We need the moving front bumper of an indoor delivery robot, the lowest band of its skin, which slides back 8 mm when it touches a foot or chair. With z from the floor and y from the drive axle, forward negative, it rides on two M5 shoulder screws at x ±162, z 71, whose shoulders end at y -239, against springs of 17.5 mm outside diameter that seat at y -247; it pushes two switch levers at x ±102, z 53, y -259, and must stop on a steel wall at y -226 that reaches z 88. The fixed shell above starts at z 87 with half width 246, half length 260.5 and corners of 109 mm, the gap to it must stay closed, the ends tuck inside side skins that curl under the base, and cameras behind the middle look out through a bonded 134 x 46 mm window centred at z 61. It gets kicked daily, is in full view, and 1,500 are made a year.

This part is hit for a living and carries many small features at its back, so it is injection moulded in polycarbonate, 3 mm thick, and painted. PC stays tough where ABS would crack sooner.

The band runs from z 34 to 86 and stands 10 mm ahead of the shell, more than its 8 mm stroke. An upper rail reaches back under the shell and closes the gap. Four tongues on that rail, 14 mm wide, meet the steel wall, so the stroke ends on solid plastic and not on the switches.

Two posts hold M5 inserts for the shoulder screws, and four ribs on each post seat the spring. Two pins work the levers. The window sits in a recess with a 3 mm ledge for the glue.

Six-sided dimples 1 mm deep cover the band to both sides of the plain middle and leave 2 mm of wall.

The ends tuck at least 2 mm inside the side skins' edges when the bumper is at rest. Ends 9 mm shorter would stop up to 7 mm ahead of those edges, and slip inside only when the bumper is pushed back. The skins' curl narrows the ends, so their inside is set inward too, which keeps them at least 1.5 mm thick, except in their lowest 4 mm, where they thin to 1.3 mm.

Ends this long need room in the robot's floor plate. They would strike its front corners after 3 mm of the stroke, before the switches open at 4 mm, so the plate's designer is asked to cut these corners back 5 mm, and the bumper must not be fitted to an uncut plate. Only 4.6 mm of steel stands outside the castor brackets' M6 holes there. The designers of plate and brackets are therefore asked to move the brackets' holes 7 mm toward the drive axle, which leaves 4 mm beside them in the plate after the cut and keeps them clear of the brackets' bends. The brackets' corners on the axle's side, now bevelled by 18 mm, must then stay square: the bevel would leave only 2 mm of steel beside the moved holes, and a square corner leaves 6 mm.

CAD program (build123d, mm):

```python
"""Bumper band, drawn in line with the shell and fitted 10 mm further forward: y here is the brief's y plus 10."""

import functools
import math
from build123d import *

CROWN_Z = 1247
LEAN = 1
HEEL_X, HEEL_Z, HEEL_R = 172, 110, 85
SHOULDER_Z, SHOULDER_R = 1135, 94
WALL = 3
SEAM = 0.5
DRAFT = 1
COVER_RIM = [(-14, 7), (1170, 7), (1225, 12), (1280, 17), (1400, 19), (1500, 19)]
BASE_BOW = 850
BAND = [(34, 229, 255.5, 110), (47, 237, 258.5, 110), (60, 242.5, 260, 110), (73, 246, 260.5, 110), (86, 247, 259.5, 110)]  # fullest at the height of the bumper's guides
BUMPER_LEAD, BUMP, BUMPER_LIP = 10, 8, 3.4  # the front band stands proud of the shell by more than its stroke
BAND_END = [(210, 33), (191, 47), (176, 60), (163, 73), (148, 87)]  # y and z of the ends, which at rest reach 2 or more inside the side skins' edges
END_SET = 2  # sets the ends' inside inward from the skins' curl, and so keeps them 1.5 thick, or 1.3 at their lowest corner
PANE, PANE_Z, PANE_LEDGE = (134, 46), 61, 3
FACET_D, FACET_PITCH, FACET_DEEP, FACET_ROWS, FACET_RUN = 9.5, 12.5, 1, (44, 55, 66, 77), (74, 218)
FLOOR_Z = 38
FLOOR_T = 8
CASTOR_Y = 190
HAT_W = 64
END_T = 4
TONGUE_X = (33, 104)
TONGUE_W = 14
BUFFER_SQUEEZE = 2
GUIDE_X = 162
GUIDE_Z = 71
GUIDE_D = 12
BUFFER = (14, 5.6, 7)
BUMPER_PAD_Y, BUMPER_SPRING = 247, (17.5, 1, 4, 31)  # outside, wire, coils, free length
SWITCH_T = 6.4
PUSHER_X, PUSHER_Y = 102, 258.8  # the switches open after 4 of the stroke, which ends 4 short of the levers' own stop
LOW = (Align.CENTER, Align.CENTER, Align.MIN)
SIDES = (-1, 1)
SIN, COS = math.sin(math.radians(LEAN)), math.cos(math.radians(LEAN))
SHOULDER_X = HEEL_X + (HEEL_R - SHOULDER_R - (SHOULDER_Z - HEEL_Z) * SIN) / COS
CROWN_R = (SHOULDER_X**2 / (CROWN_Z - SHOULDER_Z - SHOULDER_R) + CROWN_Z - SHOULDER_Z + SHOULDER_R) / 2
CROWN_ANGLE = math.acos(SHOULDER_X / (CROWN_R - SHOULDER_R))
SHOULDER_RUN = SHOULDER_Z + SHOULDER_R * SIN
CROWN_RUN = SHOULDER_RUN + SHOULDER_R * (CROWN_ANGLE - math.radians(LEAN))
APEX_RUN = CROWN_RUN + CROWN_R * (math.pi / 2 - CROWN_ANGLE)
FLOOR_TOP = FLOOR_Z + FLOOR_T
NOSE_Y = CASTOR_Y + HAT_W / 2  # back face of the steel wall that ends the stroke
BUMPER_BOSS_Y = NOSE_Y + END_T + BUMP + BUFFER[2] - BUFFER_SQUEEZE
PUSHER_Z, BAND_FRONT = FLOOR_TOP + END_T + SWITCH_T / 2, max(row[2] for row in BAND)


def blend(rows, run):
    """The value at that run, on a smooth curve through the rows that never overshoots them."""
    run = min(run, 2 * APEX_RUN - run)
    rates = [(b[1] - a[1]) / (b[0] - a[0]) for a, b in zip(rows, rows[1:])]
    slopes = [rates[0], *(2 * p * q / (p + q) if p * q > 0 else 0 for p, q in zip(rates, rates[1:])), rates[-1]]
    k = sum(run > row[0] for row in rows[1:-1])
    (start, a), (end, b) = rows[k : k + 2]
    t = (run - start) / (end - start)
    return a + (b - a) * t * t * (3 - 2 * t) + (end - start) * t * (1 - t) * ((1 - t) * slopes[k] - t * slopes[k + 1])


def facing(x, y, z, way):
    """A place whose z points aft (1) or forward (-1)."""
    return Plane((x, y, z), (-way, 0, 0), (0, way, 0)).location


def plan(half_w, half_l, corner, inset=0, bow=BASE_BOW):
    """Straight sides, bowed ends and round corners."""
    w, l, r, bow = half_w - inset, half_l - inset, corner - inset, bow - inset
    a = math.asin((w - r) / (bow - r))
    x, y, side = bow * math.sin(a), l - bow * (1 - math.cos(a)), l - bow + (bow - r) * math.cos(a)
    with BuildSketch() as outline:
        with BuildLine():
            for s in SIDES:
                Line((s * w, -s * side), (s * w, s * side))
                RadiusArc((s * w, s * side), (s * x, s * y), -r)
                ThreePointArc((s * x, s * y), (0, s * l), (-s * x, s * y))
                RadiusArc((-s * x, s * y), (-s * w, s * side), -r)
        make_face()
    return outline.face()


def stack(rows, wall=0):
    """A body through rows of plans; with a wall, the body that far inside it."""
    wires = []
    for k, (z, *sizes) in enumerate(rows):
        a, b = rows[max(k - 1, 0)], rows[min(k + 1, len(rows) - 1)]
        sizes = [size - wall * math.hypot(1, (q - p) / (b[0] - a[0])) for size, p, q in zip(sizes, a[1:], b[1:])]
        wires.append(Pos(0, 0, z) * plan(*sizes).outer_wire())
    return Solid.make_loft(wires)


def peg(d, length, start=0, draft=DRAFT):
    """A boss or core pin that widens along z from its tip."""
    return Solid.make_cone(d / 2, d / 2 + length * math.tan(math.radians(draft)), length, Plane.XY.offset(start))


def band_plan(z):
    return [blend([(row[0], row[k]) for row in BAND], z) for k in (1, 2, 3)]


def facet_places(body):
    """A honeycomb of places on the band, left and right of its plain middle."""
    places = []
    for row, z in enumerate(FACET_ROWS):
        w, l, r = band_plan(z)
        bowed = math.asin((w - r) / (BASE_BOW - r))
        for k in range(int((FACET_RUN[1] - FACET_RUN[0]) / FACET_PITCH) + row):
            run = FACET_RUN[0] + (k + row % 2 / 2) * FACET_PITCH
            a = min(run / BASE_BOW, bowed)
            b = a + (run - a * BASE_BOW) / r
            x, y = (BASE_BOW - r) * math.sin(a) + r * math.sin(b), l - BASE_BOW + (BASE_BOW - r) * math.cos(a) + r * math.cos(b)
            for s in SIDES:
                point, normal = body.find_intersection_points(Axis((s * x, -y, z), (s * math.sin(b), -math.cos(b), 0)))[-1]
                places.append(Plane(point, normal.cross(Vector(0, 0, 1)), normal).location)
    return places


@functools.cache
def band(lip=0):
    with BuildPart() as facet:  # a shallow six-sided dimple
        with BuildSketch(Plane.XY.offset(FACET_DEEP / 4)) as rim:
            RegularPolygon(FACET_D * 5 / 8, 6, major_radius=False, rotation=30)
        loft([rim.sketch.face(), Vertex(0, 0, -FACET_DEEP)])
    with BuildPart() as core:  # the room between the ends, whose inside follows the curl and opens aft
        Box(2 * (HEEL_X + 14), 3 * BAND_FRONT, 3 * HEEL_Z)
        with Locations([facing(s * (HEEL_X - END_SET), -BAND_FRONT, HEEL_Z, 1) for s in SIDES]):
            add(peg(2 * (HEEL_R - COVER_RIM[0][1] - SEAM - END_SET), BAND_FRONT, draft=0.6))
    with BuildPart() as body:
        add(stack(BAND))
        with BuildPart(mode=Mode.SUBTRACT):
            add(stack(BAND, WALL))
            add(core.part, mode=Mode.INTERSECT)
            if lip:  # it slides under the shell and closes the gap
                with BuildPart(mode=Mode.SUBTRACT):
                    with Locations(Location((0, -BAND_FRONT, BAND[-1][0] - BUMPER_LIP), (0.55, 0, 0))):
                        Box(4 * HEEL_X, BAND_FRONT, 2 * BUMPER_LIP, align=LOW)
                    with BuildPart(mode=Mode.SUBTRACT):
                        with Locations((0, lip)):
                            add(stack(BAND, WALL + 1))
                        with BuildSketch():  # tongues, which end the stroke
                            with Locations([(s * x, lip - NOSE_Y - END_T - BUMP) for x in TONGUE_X for s in SIDES]):
                                Polygon((TONGUE_W / 2, 0), (-TONGUE_W / 2, 0), (-TONGUE_W / 2 - 3, -40), (TONGUE_W / 2 + 3, -40), align=None)
                        extrude(amount=HEEL_Z, mode=Mode.SUBTRACT)
        with BuildSketch(Plane.XZ.offset(BAND_FRONT + 1)):  # ends inside the curl of the side covers
            with Locations((0, HEEL_Z)):
                SlotCenterToCenter(2 * HEEL_X, 2 * (HEEL_R - COVER_RIM[0][1] - SEAM))
            split(bisect_by=Plane.XZ.offset(-BAND[-1][0]))
        extrude(amount=-BAND_FRONT / 2, taper=0.6, mode=Mode.INTERSECT)
        with BuildSketch(Plane.YZ):
            with BuildLine():
                tip = Spline([(-y, z) for y, z in BAND_END])
                Polyline(tip @ 1, (0, BAND_END[-1][1]), (0, BAND_END[0][1]), tip @ 0)
            make_face()
        extrude(amount=2 * HEEL_X, both=True, mode=Mode.SUBTRACT)
        with Locations(facet_places(stack(BAND))):
            add(facet.part, mode=Mode.SUBTRACT)
    return body.part


def pane(inset):
    with BuildPart() as prism:
        with BuildSketch(Plane.XZ.offset(BAND_FRONT + 1)):
            with Locations((0, PANE_Z)):
                RectangleRounded(PANE[0] - 2 * inset, PANE[1] - 2 * inset, 7 - inset)
        extrude(amount=-25, taper=DRAFT)
    return prism.part


guides = [facing(s * GUIDE_X, BUMPER_LEAD - BUMPER_BOSS_Y, GUIDE_Z, -1) for s in SIDES]
with BuildPart() as post:  # the spring sits on its four ribs
    add(peg(GUIDE_D, 30))
    for turn in (0, 90):
        with BuildSketch(Plane.XY.offset(BUMPER_PAD_Y - BUMPER_BOSS_Y)):
            Rectangle(BUMPER_SPRING[0] + 1, 1.8, turn)
        extrude(amount=20, taper=-DRAFT)
with BuildPart() as bumper:
    with Locations(guides):
        add(post.part)
    add(stack(BAND, WALL - 1), mode=Mode.INTERSECT)
    add(band(BUMPER_LEAD))
    for x in (-PUSHER_X, PUSHER_X):  # switch pushers
        with Locations(facing(x, BUMPER_LEAD - PUSHER_Y, PUSHER_Z, -1)):
            add(peg(3, band_plan(PUSHER_Z)[1] + BUMPER_LEAD - x * x / (2 * BASE_BOW) - 2.2 - PUSHER_Y))
    with Locations(guides):  # holes for the inserts, cored on behind them
        Cylinder(3, 8, align=LOW, mode=Mode.SUBTRACT)
        add(peg(5.8, 11.5, draft=-0.6), mode=Mode.SUBTRACT)
    add(pane(PANE_LEDGE), mode=Mode.SUBTRACT)
    add(pane(0) - stack(BAND, WALL / 2), mode=Mode.SUBTRACT)

result = bumper.part
```
